This part turns a cleaning pad and lets suction air through. Heights in mm above the glass; R from the axis.

1. Shaft: hexagon 9 across flats, height 10.5–15.5, with a hole for a 2.9 screw from below.
2. Seal: a PTFE ring, R38–42, rubs at height 17 with 10 N.
3. Bearing housing above: R12.7, down to 16.
4. Pad ring, pushed on blind from below: collar R46–47.7, top at 17.8. Six clips, evenly spaced, have barbs reaching in to R45.15 at 15.9; their holding faces slope down outward at 30°. Beside each clip are two notches, 7 wide, centred 6 either side, open at the top and 8.5 at the bottom.
5. Foam on that ring: R42–46.3, top at 7.8, needs about 0.65 of squeeze.
6. Torque: 2.0 N m peak, both ways.
7. Wet. 100,000 a year; two-part moulds.

The pad ring goes on blind, so the disc has to find the notches itself. Twelve lugs with points facing down ride on the collar until they drop in. They are 6.5 mm wide in 7 mm notches and share about 43 N at peak.

The rim is R45.85, which gives the barbs 0.7 mm of hold on a matching 30-degree slope. Its lower edge stands at 7.14 mm and presses into the foam.

The seal needs a flat running face at 17 mm, but the bearing housing comes down to 16 mm. The middle therefore steps down to 15.3 mm, which leaves 0.7 mm.

Six 17 mm holes give the air about 1,360 mm². The 1.8 mm web between them carries the torque from hub to rim, and six ribs under it keep it flat. The hexagonal socket has a 2 mm floor for the screw to clamp.

ABS, moulded in two halves that part at the lugs' widest point, keeps the seal face in one half and free of a parting line.

The part in build123d (millimetres):

```python
"""Drive disc."""

import math
from build123d import *

DRAFT, RIB_DRAFT = 1, 0.6
CLEAR_D = 3.2
CLOTH = 4
COLLAR_OUT_R = 47.7
CLIPS, CLIP_W, NOTCH_W, NOTCH_Z = 6, 5, 7, 8.5
BARB, BARB_Z, BARB_SLOPE, LUG_Z = 0.7, 15.9, 30, (11.5, 13.5)
DISC_R, DISC_Z, DISC_WEB_Z = 45.85, 17, 15.3
SEAL_IN_R = 38
LEDGE_Z = CLOTH + 1.8
RIM_SEAL_T = 2
RIM_Z = LEDGE_Z + 0.67 * RIM_SEAL_T
HEX_AF, HEX_Z, DISC_HUB_Z = 9, (10.5, 15.5), 8.5


def polygon(points, r=0):
    face = Face(Wire.make_polygon(points))
    face = face if face.normal_at().Z > 0 else Face(Wire.make_polygon(points[::-1]))
    return face.fillet_2d(r, face.vertices()) if r else face


def circles(d, *spots):
    return [Face(Wire.make_circle(d / 2, Plane((x, y, 0)))) for x, y in spots or [(0, 0)]]


def strip(a, b, width):
    side = (Vector(b) - Vector(a)).normalized().cross(Vector(0, 0, width / 2))
    return polygon([Vector(a) + side, Vector(b) + side, Vector(b) - side, Vector(a) - side])


def half_section(*points):
    """A profile of (radius, height) to revolve about z."""
    return Face(Wire.make_polygon([(r, 0, z) for r, z in points]))


def listed(shapes):
    return shapes if isinstance(shapes, list) else [shapes]


def copies(places, shapes):
    return [place * shape for place in places for shape in listed(shapes)]


def around(count, start=0):
    return [Rot(0, 0, start + 360 * k / count) for k in range(count)]


def polar(r, degrees):
    return r * math.cos(math.radians(degrees)), r * math.sin(math.radians(degrees))


def drafted(faces, z0, z1, draft=DRAFT):
    """Extrusions that have the sketch's size at z0 and narrow toward z1, upward or downward."""
    way = Vector(0, 0, abs(z1 - z0))
    solids = [Solid.extrude_taper(face, way, draft) if draft else Solid.extrude(face, way) for face in listed(faces)]
    return [Pos(0, 0, z0) * (solid if z1 > z0 else solid.mirror(Plane.XY)) for solid in solids]


def boss(faces, z0, z1, draft=RIB_DRAFT):
    add(drafted(faces, z0, z1, draft))


def pocket(faces, z0, z1, draft=RIB_DRAFT):
    add(drafted(faces, z0, z1, draft), mode=Mode.SUBTRACT)


def holes(d, spots, z0, z1, lead=0.3, draft=0):
    """Cored holes that open at z0 with a lead-in."""
    step, lean = math.copysign(lead, z1 - z0), abs(z1 - z0) * math.tan(math.radians(draft))
    mouth = [(d / 2 + lead, z0), (d / 2, z0 + step)] if lead else [(d / 2, z0)]
    pin = Solid.revolve(half_section((0, z0), *mouth, (d / 2 - lean, z1), (0, z1)), 360, Axis.Z)
    add([Pos(x, y) * pin for x, y in spots], mode=Mode.SUBTRACT)


def upright(face, x0, x1):
    """A sketch in y and z, drawn out along x."""
    return Solid.extrude(Plane.YZ.offset(x0) * face, (x1 - x0, 0, 0))


def hexagon(across):
    return polygon([polar(across / math.sqrt(3), 60 * k) for k in range(6)])


BARB_R = DISC_R - BARB
NOTCH_Y = (CLIP_W + NOTCH_W) / 2

inner, web, step, half = DISC_R - 2.8, DISC_WEB_Z - 1.8, SEAL_IN_R - 2.5, NOTCH_W / 2 - 0.25
rebate, slope = BARB_R - 0.15, math.tan(math.radians(BARB_SLOPE))
lug = polygon([(-0.6, NOTCH_Z), (0.6, NOTCH_Z), (half, LUG_Z[0]), (half - 0.05, LUG_Z[1]), (0.05 - half, LUG_Z[1]), (-half, LUG_Z[0])])
with BuildPart() as disc:
    # pointed lugs ride on the ring's level collar until they find its notches
    add(copies(around(CLIPS), [upright(Pos(y, 0) * lug, inner, COLLAR_OUT_R) for y in (NOTCH_Y, -NOTCH_Y)]))
    revolve(half_section((inner + 1, NOTCH_Z), (COLLAR_OUT_R - 0.1, NOTCH_Z), (COLLAR_OUT_R, LUG_Z[0]), (COLLAR_OUT_R - 0.1, LUG_Z[1]), (inner + 1, LUG_Z[1])), mode=Mode.INTERSECT)
    # the rim has a sloping rebate for the ring's barbs
    revolve(half_section((0, DISC_WEB_Z), (step, DISC_WEB_Z), (step + 0.5, DISC_Z), (rebate - 0.05, DISC_Z), (rebate, BARB_Z + 0.15 * slope), (DISC_R - 0.05, BARB_Z - (BARB - 0.05) * slope),
                         (DISC_R, LUG_Z[0]), (DISC_R - 0.05, RIM_Z + 0.5), (DISC_R - 0.35, RIM_Z), (inner + 0.05, RIM_Z), (inner - 0.1, DISC_WEB_Z - 0.1), (step + 2.3, DISC_WEB_Z - 0.1),
                         (step + 1.8, web), (7.3, web), (7.2, DISC_HUB_Z), (0, DISC_HUB_Z)))
    boss(copies(around(6, 30), strip((6.5, 0), (inner + 0.6, 0), 1.5)), DISC_WEB_Z, DISC_HUB_Z + 0.5)
    pocket(copies(around(6), circles(17, (23, 0))), DISC_WEB_Z, web)
    pocket(hexagon(HEX_AF + 0.12), DISC_WEB_Z, HEX_Z[0])
    pocket(hexagon(HEX_AF + 0.9), DISC_WEB_Z, DISC_WEB_Z - 0.5, 45)
    holes(CLEAR_D, [(0, 0)], DISC_HUB_Z, HEX_Z[0], lead=0)

result = disc.part
```
